We need a seal for the service openings in the sides of a robot's base. Each opening is 58 × 118 mm with 10 mm corner radii. A groove 4.5 mm wide and 1.3 mm deep is milled round it, open toward the opening, so its outer edge measures 67 × 127 mm. A flat 4 mm aluminium lid is screwed down hard on the metal outside the groove, so the gap over the groove floor is always 1.3 mm. The joint has to keep out grinding dust and water-based coolant, and survive immersion to 1 m. Fitters open these lids for repairs, often on a vertical face, and the seal shouldn't drop out when they do. We use 800 a year.

The lid meets metal, so the groove alone sets the squeeze, and the seal must be soft enough not to bow the lid between its screws. Closed-cell foam does that and soaks up hardly any coolant. I take 2 mm sheet: pressed to 1.3 mm it is squeezed by 35 %, however hard the screws are tightened.

The ring is 4.3 mm wide. Its inner edge follows the 58 × 118 mm opening, and its outer edge stays 0.2 mm inside the groove's wall, so it drops in without being trapped under the lid. It needs no screw holes, because the screws stand outside the groove.

A self-adhesive back holds it on a vertical face while the lid is off. A steel-rule die cuts the whole ring in one stroke, with no joint that could leak.

The model, in build123d:

```python
"""Side gasket, drawn flat from z = 0 up. The origin is not in its middle: that lies at x = -166, y = 123, as the opening's middle lies 166 behind the base's axis and 123 above the floor."""

import math
from dataclasses import dataclass, field, replace
from build123d import *

FOAM_T, FOAM_W, REBATE = 2, 4.5, 1.3  # ring of closed-cell foam under a sheet lid: as cut, width, and depth of the rebate that sets its squeeze of 35 %
PITCH = {3: 0.5, 4: 0.7, 5: 0.8, 6: 1, 8: 1.25, 10: 1, 16: 1.5}  # M10 and M16 are the fine threads of fittings
CLEARANCE = {3: 3.4, 4: 4.5, 5: 5.5, 6: 6.6, 8: 9, 12: 13.5}
COUNTERBORE = {3: 6, 4: 8, 5: 9.5, 6: 11, 8: 14}
HEADS = {"ISO4762": {3: (5.5, 3, 2.5), 4: (7, 4, 3), 5: (8.5, 5, 4), 6: (10, 6, 5), 8: (13, 8, 6)},  # diameter, height, key
         "ISO7380": {3: (5.7, 1.65, 2), 4: (7.6, 2.2, 2.5), 8: (14, 4.4, 5)}}
CAP, BUTTON = HEADS


def sign(way):
    return -1 if way[0] == "-" else 1


def point(way, level, spot=(0, 0)):
    """The point at level along the axis of way; spot gives the other two of x, y, z in their order."""
    coordinates = list(spot)
    coordinates.insert("xyz".index(way[-1]), level)
    return Vector(*coordinates)


def facing(way, level, spot=(0, 0), turn=0):
    """The place whose z points along way."""
    return Plane(point(way, level, spot), point(way, 0, (1, 0)), point(way, sign(way))).location * Rot(0, 0, turn)


def sheet(axis, level):
    """The sketch plane across an axis, with the other two of x, y, z as its coordinates."""
    return facing("-y" if axis[-1] == "y" else "+" + axis[-1], level)


def moved(spots, by):
    return [(a + by[0], b + by[1]) for a, b in spots]


def joined(bends):
    """The face inside bends (start, middle, end of each arc), with straight lines from one to the next."""
    edges = []
    for (start, middle, end), following in zip(bends, bends[1:] + bends[:1]):
        if (end - start).length > 1e-6:
            edges.append(Edge.make_three_point_arc(start, middle, end))
        if (following[0] - end).length > 1e-6:
            edges.append(Edge.make_line(end, following[0]))
    face = Face(Wire(edges))
    return face if face.normal_at().Z > 0 else -face


def outline(*points):
    """A polygon; a third number rounds that corner."""
    bends = []
    for k, corner in enumerate(points):
        here, radius = Vector(*corner[:2]), corner[2] if len(corner) > 2 else 0
        back, on = ((Vector(*points[j % len(points)][:2]) - here).normalized() for j in (k - 1, k + 1))
        half = math.radians(back.get_angle(on)) / 2
        leg = radius / math.tan(half)
        bends.append((here + back * leg, here + (back + on).normalized() * (radius / math.sin(half) - radius) if radius else here, here + on * leg))
    return joined(bends)


def oblong(a0, a1, b0, b1, radius=0):
    return outline((a0, b0, radius), (a1, b0, radius), (a1, b1, radius), (a0, b1, radius))


def panel(width, height, radius=0, centre=(0, 0)):
    return oblong(centre[0] - width / 2, centre[0] + width / 2, centre[1] - height / 2, centre[1] + height / 2, radius)


def disc(diameter, centre=(0, 0)):
    return Face(Wire.make_circle(diameter / 2, Plane((*centre, 0))))


def pad(sketch, axis, start, end, draft=0, mode=Mode.ADD):
    """Extrudes a sketch along an axis; with draft it narrows from start to end."""
    way = point(axis, end - start)
    extrude([face if face.normal_at().dot(way) > 0 else -face for face in (sheet(axis, start) * sketch).faces()], abs(end - start), taper=draft, mode=mode)


def pocket(sketch, axis, start, end, draft=0):
    pad(sketch, axis, start, end, draft, Mode.SUBTRACT)


def spun(profile, place):
    return place * Solid.revolve(Plane.XZ * outline(*profile), 360, Axis.Z)


@dataclass
class Holes:
    """Holes that open toward way at level: drilled, reamed, tapped (with a pilot below, if blind) or flat-bottomed."""
    kind: str
    way: str
    level: float
    spots: list
    d: float
    depth: float
    through: bool = False
    above: float = 2  # how far the metal round the mouth may stand over level
    frame: Location = field(default_factory=Location)

    @property
    def pilot(self):
        """Diameter and depth of the drilling under a blind thread or reamed hole."""
        return (round(self.d - PITCH[self.d], 1), self.depth + 2 * PITCH[self.d]) if self.kind == "tap" else (round(self.d) - 0.2, self.depth + 1)

    def places(self):
        return [self.frame * facing(self.way, self.level, spot) for spot in self.spots]

    def spot_faces(self, d, above=3):
        return replace(self, kind="flat", d=d, depth=0, through=False, above=above)

    def solids(self):
        depth = self.depth + self.through
        profile = [(0, self.above), (self.d / 2, self.above), (self.d / 2, -depth)]
        if self.kind in ("tap", "ream") and not self.through:
            profile += [(self.pilot[0] / 2, -depth), (self.pilot[0] / 2, -self.pilot[1])]
        return [spun([*profile, (0, profile[-1][1])], place) for place in self.places()]


@dataclass
class Bolts:
    """A set of screws with their heads toward way. They clamp grip onto the face at level, which has the threads."""
    way: str
    level: float
    spots: list
    size: int
    length: float
    grip: float
    head: str = CAP
    wall: float = 0  # thickness of the threaded wall, if the holes go through it
    sunk: float = 0  # depth of the counterbores or spot faces
    painted: bool = False
    frame: Location = field(default_factory=Location)

    @property
    def name(self):
        return f"{'Painted screw' if self.painted else 'Screw' if self.head == CAP else 'Button screw'} M{self.size}x{self.length:g}"

    @property
    def seat(self):
        return self.level + sign(self.way) * self.grip

    @property
    def threads(self):
        depth = self.wall or math.ceil(2 * (self.length - self.grip + 1.5 * PITCH[self.size])) / 2
        return Holes("tap", self.way, self.level, self.spots, self.size, depth, bool(self.wall), frame=self.frame)

    @property
    def holes(self):
        return Holes("drill", self.way, self.seat, self.spots, CLEARANCE[self.size], self.grip, True, frame=self.frame)

    @property
    def sinks(self):
        return Holes("flat", self.way, self.seat, self.spots, COUNTERBORE[self.size], 0, above=self.sunk, frame=self.frame)

    def solids(self):
        """What the clamped piece gives up."""
        return self.holes.solids() + (self.sinks.solids() if self.sunk else [])

    def places(self):
        return self.holes.places()

    def at(self, place):
        """The same screws on a unit that stands at place."""
        return replace(self, frame=place * self.frame)


@dataclass
class Rebate:
    """Runs round the opening under a lid, inside its screws, and holds the foam ring. The lid is screwed down on the metal beside it."""
    bolts: Bolts
    opening: Face

    def outline(self, less=0):
        return Face(self.opening.outer_wire().offset_2d(FOAM_W - less))

    @property
    def floor(self):
        return self.bolts.level - sign(self.bolts.way) * REBATE

    def solids(self):
        way = self.bolts.way
        return [Solid.extrude(sheet(way, self.floor) * self.outline(), point(way, sign(way) * (REBATE + 1)))]


BOX_W = 189
SIDE_LID_AT = (-166, 123)
SIDE_LID_T = 4
SIDE_WINDOW = (58, 118)
SIDE_LID_SPOTS = [(a, b) for a in (-37, 37) for b in (-67, 0, 67)]
SIDE_BOLTS = [Bolts(way, sign(way) * BOX_W / 2, moved(SIDE_LID_SPOTS, SIDE_LID_AT), 4, 10, SIDE_LID_T, BUTTON) for way in ("-y", "+y")]
SIDE_REBATES = [Rebate(bolts, panel(*SIDE_WINDOW, 10, SIDE_LID_AT)) for bolts in SIDE_BOLTS]


def flat(face, thickness, spots=(), d=0, window=None):
    with BuildPart() as piece:
        pad(face, "z", 0, thickness)
        if window:
            pocket(window, "z", 0, thickness)
        for spot in spots:
            pocket(disc(d, spot), "z", 0, thickness)
    return piece.part


rebate = SIDE_REBATES[0]

result = flat(rebate.outline(0.2), FOAM_T, window=rebate.opening)
```
